A reel with a coil of plastic tube, 13 kg in all, turns on an upright shaft at up to 36 rpm. Two sealed 6204 bearings, 20 x 47 x 14, carry it in a housing that holds them with their outer faces 50 mm apart; the upper face is the datum. The reel's steel hub has a 17 mm bore, 17 mm long, with a keyway 5 mm wide and, opposite it and 8.5 mm above the hub's underside, an M6 set screw. Its underside belongs 31 mm above the datum. Tube leaves the coil sideways with at most 38 N, up to 260 mm above the hub's underside. A brake pin presses up under the reel with at most 60 N, 108 mm from the axis, so the shaft's only torque is the bearings' drag. The hub must come off by hand. Sixty a year, for a workshop with some dust.

Bending at the hub governs, not torque. The tube's pull gives 38 × 260 = 9.9 N m where the shaft is thinnest, and the brake pin adds up to 60 × 108 = 6.5 N m. With the keyway and the set screw's flat cut away the 17 mm section sees about 43 MPa. C45, turned and with ground journals, is ample.

Between the bearings a 26 mm collar, 50 − 2 × 14 = 22 mm long, sets their distance. The journals are 20.01 mm, so the inner rings are pressed on and cannot creep. The upper journal runs on to the shoulder at 31 mm, where the hub stands. The upper bearing must therefore be pressed over the whole of it, which I accept to keep the shoulder 20 mm wide.

The nose is 16.98 mm, so the hub slides on by hand, and 15.5 mm long, so it ends inside the hub. A 5 x 5 x 12 key only stops the hub from creeping round.

The set screw bears on a flat opposite the key, 0.5 mm deep and 8 mm long, with its middle 8.5 mm from the shoulder. On the bare round of the nose the burr it raises can exceed the 0.02 mm of play, and then the hub no longer comes off by hand. On the flat the burr stays below the round.

CAD program (build123d, mm):

```python
"""Spool shaft, drawn upside down: z = 0 is the datum, the upper bearing's outer face, and the hub's end points down."""

from functools import cache
from build123d import *

KEYS = {14: (5, 5, 3), 17: (5, 5, 3), 25: (8, 7, 4)}  # DIN 6885 by shaft: width, height, depth of seat
SLIP = 0.02  # comes off a shaft that is pushed in by hand
TIGHT = 0.01  # goes on a journal for a ball or roller bearing, k5
PILOT = 3  # a bearing stands so far out of its housing, and centres it
B6204 = (20, 47, 14)
QUILL_H = 52
QUILL_LIP = 5
QUILL_SPAN = QUILL_H - QUILL_LIP + PILOT
JOURNAL = B6204[0] + TIGHT
SPOOL_NOSE = (17, 31, 15.5, 12)
NOSE_FLAT = (0.5, 8, 8.5)  # for the hub's set screw, whose burr must stay below the round: depth, length, middle from the shoulder
CUT = Mode.SUBTRACT


def outline(points, plane=Plane.XY):
    """A face through corners (x, y) or (x, y, radius)."""
    with BuildSketch(plane, mode=Mode.PRIVATE) as sketch:
        Polygon(*[p[:2] for p in points], align=None)
        for x, y, r in (p for p in points if len(p) == 3):
            fillet(sketch.vertices().sort_by_distance((x, y, 0))[0], r)
    face = sketch.sketch.face()
    return face if face.normal_at().dot(plane.z_dir) > 0 else -face


def half_section(points):
    """The face that is turned about z: corners (diameter, z) or (diameter, z, chamfer)."""
    corners = [Vector(p[0] / 2, p[1]) for p in points]
    broken = []
    for k, (corner, p) in enumerate(zip(corners, points)):
        beside = corners[k - 1], corners[(k + 1) % len(corners)]
        broken += [corner + (other - corner).normalized() * p[2] for other in beside] if len(p) == 3 else [corner]
    return outline([(p.X, p.Y) for p in broken], Plane.XZ)


def keyseat(d, z, length):
    """For a DIN 6885 key toward +x, with its middle at z."""
    width, _, deep = KEYS[d]
    with BuildSketch(Plane.YZ.offset(d / 2 - deep), mode=Mode.PRIVATE) as slot:
        with Locations((0, z)):
            SlotOverall(length, width, rotation=90)
    extrude(slot.sketch, d, mode=CUT)


def nose_key(nose):
    """Shaft, middle and length of the key in a quill shaft's nose."""
    size, shoulder, length, key_length = nose
    return size, -shoulder - length / 2, key_length


def quill_shaft(nose, end):
    """The bearings sit on both sides of its collar, from z = 0 to QUILL_SPAN; the nose points down, and end is the section above them."""
    (size, shoulder, length, _), wide = nose, B6204[2]
    with BuildPart() as shaft:
        revolve(half_section([(0, -shoulder - length), (size - SLIP, -shoulder - length, 0.5), (size - SLIP, -shoulder), (JOURNAL, -shoulder, 0.5), (JOURNAL, wide), (26, wide), (26, QUILL_SPAN - wide), (JOURNAL, QUILL_SPAN - wide), *end]), Axis.Z)
        keyseat(*nose_key(nose))
    return shaft.part


@cache
def make_spool_shaft():
    """The flat lies toward -x, opposite the key."""
    (size, shoulder, *_), (deep, length, middle) = SPOOL_NOSE, NOSE_FLAT
    with BuildPart() as shaft:
        add(quill_shaft(SPOOL_NOSE, [(JOURNAL, QUILL_SPAN + 1, 0.5), (0, QUILL_SPAN + 1)]))
        with Locations((-(size - SLIP) / 2, 0, -shoulder - middle)):
            Box(2 * deep, size, length, mode=CUT)
    return shaft.part


result = make_spool_shaft()
```
